The lower half of a robot controller's case carries the circuit board and is clamped between a battery box below and a cover above, 73 x 105 mm. With the middle of the case at the seam as datum (mm), x to the robot's left and y to its rear, four M4 clamping screws pass at (±32, ±48). The board is 1.6 thick with its top at the seam, and takes 2.2 mm tapping screws at (27, -20), (-27, -20), (7, 30) and (-20, 30). Its solder pins reach 2.8 below the seam. Sockets reach to within 1 mm of the case's outline at y = 1.8 and 17 on both sides, at y = 33.3 on the left and along the rear. A button is pressed at (0, -14). The cover has two hooks a side, at y = -38 and 42.7, which catch 5.5 below the seam. Lamps on the board should glow through the case. Make 20,000 a year.

Lamps that glow through the case, and screws cut straight into it, lead to smoked polycarbonate, injection moulded with 1.8 mm walls. The tray is 7 mm deep, which leaves 2.4 mm between the solder pins and the floor.

Four columns round the clamping screws rise to the seam, so the long screws squeeze columns rather than the rim. Four posts with 1.9 mm pilot holes take the board's screws. Seven thin props carry the board where hands push on it: one near the button, the others beside the sockets.

The sockets reach over the rim. Notches 0.35 mm deep under them make sure that the board rests on its posts and not on its sockets.

The hooks pass through windows in the floor and catch under the wall, so the windows form the catches and the mould needs no slides.

The model, in FreeCAD:

```python
"""Tray. The seam is z = 0."""

import math

import FreeCAD as App
import Part
from FreeCAD import Vector

GRID = 8
DRAFT = 1
SIDES = (1, -1)  # left, right
STACK_SCREW_X = 4 * GRID
STACK_SCREW_Y = 6 * GRID
STACK_HOLE = 4.4
STACK_SCREWS = [(s * STACK_SCREW_X, t * STACK_SCREW_Y) for t in SIDES for s in SIDES]
LEAD_X = -17.5
CASE_W, CASE_L, CASE_R, TRAY_H, TRAY_WALL = 73, 105, 3, 7, 1.8
PCB = 1.6
BOARD_SCREWS = [(27, -20), (-27, -20), (7, 30), (-20, 30)]
BOARD_PROPS = [(0, -8), *[(s * 32, y) for s in SIDES for y in (9.4, 25.2)], (8.5, 48.5), (-9.5, 48.5)]  # near the button and beside the sockets
HOOKS = [(-38, 7), (42.7, 3)]  # on each side of the cover: place along it, and width
HOOK_X = CASE_W / 2 - TRAY_WALL - 0.15
HOOK_T = 1.1
HOOK_CATCH = -5.5
HOOK_BARB = 0.45
PORT_X = 36
PORT_YS = (1.8, 17)
USB_Y = 33.3
PORT_PLAY = 0.35
HEADER_XS, SUPPLY_X, REAR_PORT_Y = (21, 13.6), LEAD_X, 51.6
JACK_W = 12.4
USB_W = 12
SUPPLY_W = 9
HEADER_W = 5.9
PC_PILOT = 1.9


def grid(xs, ys):
    return [(x, y) for x in xs for y in ys]


SOCKET_WINDOWS = [*[((s * PORT_X, y), (s, 0), JACK_W) for s in SIDES for y in PORT_YS], ((PORT_X, USB_Y), (1, 0), USB_W),
                  ((sum(HEADER_XS) / 2, REAR_PORT_Y), (0, 1), HEADER_XS[0] - HEADER_XS[1] + HEADER_W), ((SUPPLY_X, REAR_PORT_Y), (0, 1), SUPPLY_W)]


def rounded_rectangle(width, length, radius, z):
    arcs = []
    for i, (sx, sy) in enumerate([(1, 1), (-1, 1), (-1, -1), (1, -1)]):
        center = Vector(sx * (width / 2 - radius), sy * (length / 2 - radius), z)
        angles = [math.radians(90 * i + a) for a in (0, 45, 90)]
        arcs.append([center + Vector(radius * math.cos(a), radius * math.sin(a), 0) for a in angles])
    edges = []
    for i, points in enumerate(arcs):
        edges.append(Part.Arc(*points).toShape())
        edges.append(Part.LineSegment(points[2], arcs[(i + 1) % 4][0]).toShape())
    return Part.Wire(edges)


def drafted_block(width, length, radius, depth):
    """From the seam down, narrower toward the bottom."""
    inset = depth * math.tan(math.radians(DRAFT))
    top = rounded_rectangle(width, length, radius, 0)
    bottom = rounded_rectangle(width - 2 * inset, length - 2 * inset, radius - inset, -depth)
    return Part.makeLoft([top, bottom], True, True)


def cones(places, z, r1, r2, height):
    return [Part.makeCone(r1, r2, height, Vector(x, y, z)) for x, y in places]


def rim_notches():
    """The board rests on its posts, not on its sockets."""
    notches = []
    for (x, y), out, wide in SOCKET_WINDOWS:
        across, through = wide + 2 * PORT_PLAY, 2 * TRAY_WALL + 1
        dx, dy = (through, across) if out[0] else (across, through)
        notches.append(Part.makeBox(dx, dy, PORT_PLAY, Vector(x - dx / 2, y - dy / 2, -PORT_PLAY)))
    return notches


def hook_windows():
    """Each hook of the cover goes through the floor and catches under the wall."""
    windows = []
    for s, (y, wide) in grid(SIDES, HOOKS):
        for inner, outer, top in ((HOOK_X - HOOK_T - 0.7, HOOK_X + 0.05, TRAY_WALL - TRAY_H + 1), (HOOK_X - 0.5, HOOK_X + HOOK_BARB + 0.15, HOOK_CATCH + 0.05)):
            corner = Vector(min(s * inner, s * outer), y - (wide + 0.5) / 2, -TRAY_H)
            windows.append(Part.makeBox(outer - inner, wide + 0.5, TRAY_H + top, corner))
    return windows


floor = TRAY_WALL - TRAY_H
tray = drafted_block(CASE_W, CASE_L, CASE_R, TRAY_H)
tray = tray.cut(drafted_block(CASE_W - 2 * TRAY_WALL, CASE_L - 2 * TRAY_WALL, CASE_R - 1, -floor))
tray = tray.makeFillet(0.8, [e for e in tray.Edges if abs(e.CenterOfMass.z - floor) < 0.01])
tray = tray.fuse([
    *cones(STACK_SCREWS, floor - 0.5, 3.8, 3.7, 0.5 - floor),
    *cones(BOARD_SCREWS, floor - 0.5, 2.6, 2.5, 0.5 - floor - PCB),
    *cones(BOARD_PROPS, floor - 0.5, 1.3, 1.2, 0.5 - floor - PCB),
]).removeSplitter()
tray = tray.cut([
    *cones(STACK_SCREWS, -TRAY_H, STACK_HOLE / 2, STACK_HOLE / 2 + 0.08, TRAY_H),
    *cones(BOARD_SCREWS, -TRAY_H, PC_PILOT / 2 - 0.03, PC_PILOT / 2 + 0.03, TRAY_H - PCB),
])
tray = tray.cut([*rim_notches(), *hook_windows()]).removeSplitter()

result = tray
Part.show(result)
```
